- The part of a screw-driving attachment that lands on plasterboard and sets how deep the screw goes.
- Datum: the front end of the steel body that carries it; forward is plus.
- Body: external M20 x 1 thread, from -15.8 mm to the datum, with a 0.75 mm lead chamfer at the front.
- The face on the board must be settable from 7.2 to 12.2 mm. The bit's tip is at 12.3 mm.
- A spindle nose, 11.5 mm across, comes forward to 2.8 mm inside it. Screw heads of about 8 mm pass through the front.
- A lock nut, 24.2 mm across, jams against the rear end.
- Turned by hand, 0.1 mm at a time; up to 150 N against the board, without marking the paper.
- Used 15 mm from inside corners, in gypsum dust.
- 100,000 a year.

This piece touches the paper and is turned by hand, so it should be smooth and free of rust. I turn it from C360 brass tube and polish it.

It is 18.3 mm long with 15.1 mm of thread. Set fully forward, it still holds on five turns. A relief 2 mm wide behind the lip lets the threading tool run out.

The lip is 1.2 mm thick with a 15 mm opening, which leaves room round the screw head. Its flat face runs from 15.6 to 21 mm across, about 155 mm², so 150 N presses with only 1 MPa. The outer edges are rounded to 0.6 mm to spare the paper.

The outside is 22.2 mm, which leaves 1.1 mm of wall beside the thread. A band 6.5 mm wide is knurled for grip, only 0.2 mm deep, and it is rolled before the bore is opened so that the thin wall doesn't give.

The part in FreeCAD (millimetres):

```python
"""Stop sleeve. Z runs forward from its own rear end, which lies 11.1 mm behind the body's front end at the 7.2 mm setting."""

from math import cos, pi, radians, sin, tan
import FreeCAD as App
import Part
from FreeCAD import Vector

EDGE = 0.3
THREAD_D = 20
RELIEF_W = 2
SLEEVE_D = 22.2
SLEEVE_H = 18.3
SLEEVE_R = 0.6
BAND_AT, BAND_D, BAND_W = 6, 22.4, 6.5
LIP_D, LIP_T, SLEEVE_RELIEF_D = 15, 1.2, 20.2
KNURL_PITCH, KNURL_ANGLE, KNURL_TOOTH = 1.2, 30, 0.45
BAND_KNURL_DEPTH = 0.2


def radial(angle, length=1, z=0):
    return Vector(length * cos(radians(angle)), length * sin(radians(angle)), z)


def polygon_face(corners):
    return Part.Face(Part.makePolygon([*corners, corners[0]]))


def half_section(*corners):
    """A profile to revolve, from (diameter, height) corners."""
    return polygon_face([Vector(d / 2, 0, z) for d, z in corners])


def knurl(root_d, width):
    """What the knurling wheels press away: all that lies outside a band of four-sided teeth, which stand in staggered rows."""
    columns = 2 * round(pi * root_d / KNURL_PITCH)
    rows = round(2 * width * tan(radians(KNURL_ANGLE)) / KNURL_PITCH)

    def corner(column, row):
        return radial(column % columns * 360 / columns, root_d / 2 + KNURL_TOOTH * ((column + row) % 2), row * width / rows)

    flanks = [(corner(column, row), corner(column + side, row), corner(column, row + way))
              for column in range(columns) for row in range(rows + 1) if (column + row) % 2
              for side in (-1, 1) for way in (-1, 1) if 0 <= row + way <= rows]
    ends = [[corner(column, row) for column in range(columns)] for row in (0, rows)]
    faces = [polygon_face(corners) for corners in flanks + ends]
    teeth = Part.makeSolid(Part.makeShell(faces))
    return Part.makeCylinder(root_d, width).cut(teeth)


under_lip = SLEEVE_H - LIP_T
sleeve = half_section(
    (THREAD_D, 0), (SLEEVE_D, 0),
    (SLEEVE_D, BAND_AT), (BAND_D, BAND_AT), (BAND_D, BAND_AT + BAND_W), (SLEEVE_D, BAND_AT + BAND_W),
    (SLEEVE_D, SLEEVE_H), (LIP_D + 2 * EDGE, SLEEVE_H), (LIP_D, SLEEVE_H - EDGE), (LIP_D, under_lip),
    (SLEEVE_RELIEF_D, under_lip), (SLEEVE_RELIEF_D, under_lip - RELIEF_W), (THREAD_D, under_lip - RELIEF_W)
).revolve(Vector(0, 0, 0), Vector(0, 0, 1), 360)

# the outer edges of the two end faces
end_edges = [edge for edge in sleeve.Edges
             if isinstance(edge.Curve, Part.Circle) and abs(edge.Curve.Radius - SLEEVE_D / 2) < 1e-6
             and any(abs(edge.Curve.Center.z - z) < 1e-6 for z in (0, SLEEVE_H))]
sleeve = sleeve.makeFillet(SLEEVE_R, end_edges)

sleeve = sleeve.cut(knurl(BAND_D - 2 * BAND_KNURL_DEPTH, BAND_W).translated(Vector(0, 0, BAND_AT)))

result = sleeve.removeSplitter()
Part.show(result)
```
